This piece turns the hoist's cable downwards and parks the probe, so that it can't swing under way.

Datum: the hanging 4 mm cable, at the crossbeam's mid-height. The beam's flat aft face is 18.5 ahead and 40 high, with M6 through-bolts 30 to starboard and 22 to port. The first bolt is also the axle of a bought sheave, 66 across the rims and 12 wide, on a bush 14 long. The drum is 550 to starboard of that axle and 100 lower.

The probe is 48 across and 190 long. It wears a rubber cone that narrows upwards to 14, at 30° to its axis, with a magnet in the cone's foot. A round switch, 8 × 38, must sense the magnet when the probe is home. The probe may arrive swinging. The cable pulls up to 100 N. Fresh water, sun, two a year.

Sheave cheeks, a guard, a funnel and a switch holder in one body would be awkward to machine and too few to mould. I print it in black PA12 powder.

The sheave runs in a 14 mm slot between cheeks of 6 and 11.5. A guard 5 thick covers the half away from the drum, 1 mm off the rims, so a 4 mm cable can't jump out. The drum side is open for the cable.

Below, a bell 80 wide catches the swinging probe and leads it into a 52 mm tube, 2 clear all round. The tube ends in a cone of the same 30° as the rubber, round an 8 mm eye at 40 below the datum. The cone centres the probe and takes the 100 N over a wide face.

A boss on the starboard side holds the switch in an 8.3 bore at 72 down, level with the seated cone's foot. The bore is 0.3 loose and opens into the cone without a shoulder, so the switch is bedded in sealant, with its face 26 from the cable: 2 clear of the rubber. Both M6 holes run right through to the beam.

CAD program (build123d, mm):

```python
"""Fairlead."""

import math
from collections import namedtuple
from functools import cache
from build123d import *

ON = (Align.CENTER, Align.CENTER, Align.MIN)
FORE = (1, 0, 0)
PORT = (0, 1, 0)
STBD = (0, -1, 0)
CLEAR = {2: 2.4, 3: 3.4, 4: 4.5, 5: 5.5, 6: 6.6, 8: 9}  # clearance holes
PITCH = {2: 0.4, 3: 0.5, 4: 0.7, 5: 0.8, 6: 1, 8: 1.25, 10: 1.5, 12: 1.5, 25: 1.5}  # M12 and M25 are the fine threads of cable glands
Bore = namedtuple("Bore", "at along d depth tap", defaults=(0,))  # a drilled hole; tap: length of its thread
BEAM_X = (273, 958, 1513, 2465)
TUBE = 40
HOIST_SHIFT = 10
HOIST_X = BEAM_X[3] - HOIST_SHIFT
DRUM_Z = (6, 51)
FAIRLEAD_X = HOIST_X - sum(DRUM_Z) / 2
SHEAVE_R = 30
SHEAVE_BUSH = (12, 14)
FAIRLEAD_FACES = (-SHEAVE_BUSH[1] / 2 - 6, BEAM_X[3] - TUBE / 2 - FAIRLEAD_X)
FAIRLEAD_BOLTS, FAIRLEAD_LUG, SHEAVE_GUARD = (-SHEAVE_R, 22), 20, (68, 78)
DOCK_EYE, DOCK_SEAT_Z, DOCK_CONE, DOCK_BORE, DOCK_WALL, DOCK_MOUTH_Z, DOCK_BELL, DOCK_R = 8, -40, 30, 52, 4, -170, (80, 24), 20
HOME_SWITCH, HOME_PLAY, HOME_SWITCH_Z, HOME_BOSS = (8, 38), 0.3, -72, (16, 50)


def facing(at, way):
    """A place whose +z points the given way: for a screw, the side of its head."""
    return Location(Plane(origin=at, z_dir=way))


def drill(bores):
    """Cuts drilled holes into the part being built. A thread is drawn at its major diameter."""
    holes = []
    for bore in bores:
        core = (bore.d - PITCH[bore.d] if bore.tap else bore.d) / 2
        mouth = [(bore.d / 2, 0), (bore.d / 2, bore.tap), (core, bore.tap)] if bore.tap else [(core, 0)]
        half = Face(Wire.make_polygon([(r, 0, z) for r, z in ((0, 0), *mouth, (core, bore.depth), (0, bore.depth + 0.6 * core))]))
        holes.append(facing(bore.at, bore.along) * Solid.revolve(half, 360, Axis.Z))
    if holes:
        add(holes, mode=Mode.SUBTRACT)


def turned(profile, mode=Mode.ADD):
    """Adds to the part being built a body of revolution about z, from (radius, z) corners."""
    with BuildSketch(Plane.XZ) as half:
        with BuildLine():
            Polyline(*profile, close=True)
        make_face()
    revolve(half.sketch, Axis.Z, mode=mode)


def seat_z(d):
    """The height at which the dock's cone has this diameter."""
    return DOCK_SEAT_Z - (d - DOCK_EYE) / 2 / math.tan(math.radians(DOCK_CONE))


@cache
def make_fairlead():
    """Cheeks and guard of the sheave, and under them the dock: a bell leads the probe into a tube, where its stopper seats in a cone round the one eye."""
    inside, outside, throat = DOCK_BORE / 2, DOCK_BORE / 2 + DOCK_WALL, DOCK_MOUTH_Z + DOCK_BELL[1]
    with BuildPart() as fairlead:
        with BuildSketch(Plane.YZ.offset(FAIRLEAD_FACES[0])):
            with Locations((FAIRLEAD_BOLTS[0], 0)):
                Circle(SHEAVE_GUARD[1] / 2)
            with Locations((FAIRLEAD_BOLTS[1], 0)):
                Circle(FAIRLEAD_LUG / 2)
            Polygon((-SHEAVE_R, -SHEAVE_R), (-FAIRLEAD_LUG, seat_z(DOCK_BORE)), (FAIRLEAD_LUG, seat_z(DOCK_BORE)), (FAIRLEAD_BOLTS[1], FAIRLEAD_LUG / 2), (0, FAIRLEAD_LUG), align=None)
            with Locations(*[(y, 0) for y in FAIRLEAD_BOLTS]):
                Circle(CLEAR[6] / 2, mode=Mode.SUBTRACT)
        extrude(amount=FAIRLEAD_FACES[1] - FAIRLEAD_FACES[0], dir=FORE)
        turned([(0, DOCK_SEAT_Z), (DOCK_EYE + DOCK_WALL, DOCK_SEAT_Z), (outside, HOME_SWITCH_Z + DOCK_WALL), (outside, throat), (DOCK_BELL[0] / 2 + DOCK_WALL, DOCK_MOUTH_Z + 2),
                (DOCK_BELL[0] / 2 + DOCK_WALL, DOCK_MOUTH_Z), (0, DOCK_MOUTH_Z)])
        with Locations(facing((0, 0, HOME_SWITCH_Z), STBD)):
            Cylinder(HOME_BOSS[0] / 2, HOME_BOSS[1], align=ON)
        with BuildSketch(Plane.XZ) as dock:
            Polygon((0, 0), (0, DOCK_MOUTH_Z), (DOCK_BELL[0] / 2, DOCK_MOUTH_Z), (inside, throat), (inside, seat_z(DOCK_BORE)), (DOCK_EYE / 2, DOCK_SEAT_Z), (DOCK_EYE / 2, 0), align=None)
            fillet(dock.vertices().filter_by(lambda v: abs(v.Y - throat) < 1), DOCK_R)
        revolve(axis=Axis.Z, mode=Mode.SUBTRACT)
        with BuildSketch(Plane.YZ):  # the sheave's room, open toward the drum: the guard ends square over and under the axle
            with Locations((FAIRLEAD_BOLTS[0], 0)):
                Circle(SHEAVE_GUARD[0] / 2)
                Rectangle(SHEAVE_GUARD[1], SHEAVE_GUARD[1] + 2, align=(Align.MAX, Align.CENTER))
        extrude(amount=SHEAVE_BUSH[1] / 2, both=True, mode=Mode.SUBTRACT)
        drill([Bore((0, -HOME_BOSS[1], HOME_SWITCH_Z), PORT, HOME_SWITCH[0] + HOME_PLAY, HOME_BOSS[1] - DOCK_BORE / 4)])
    return fairlead.part


result = make_fairlead()
```
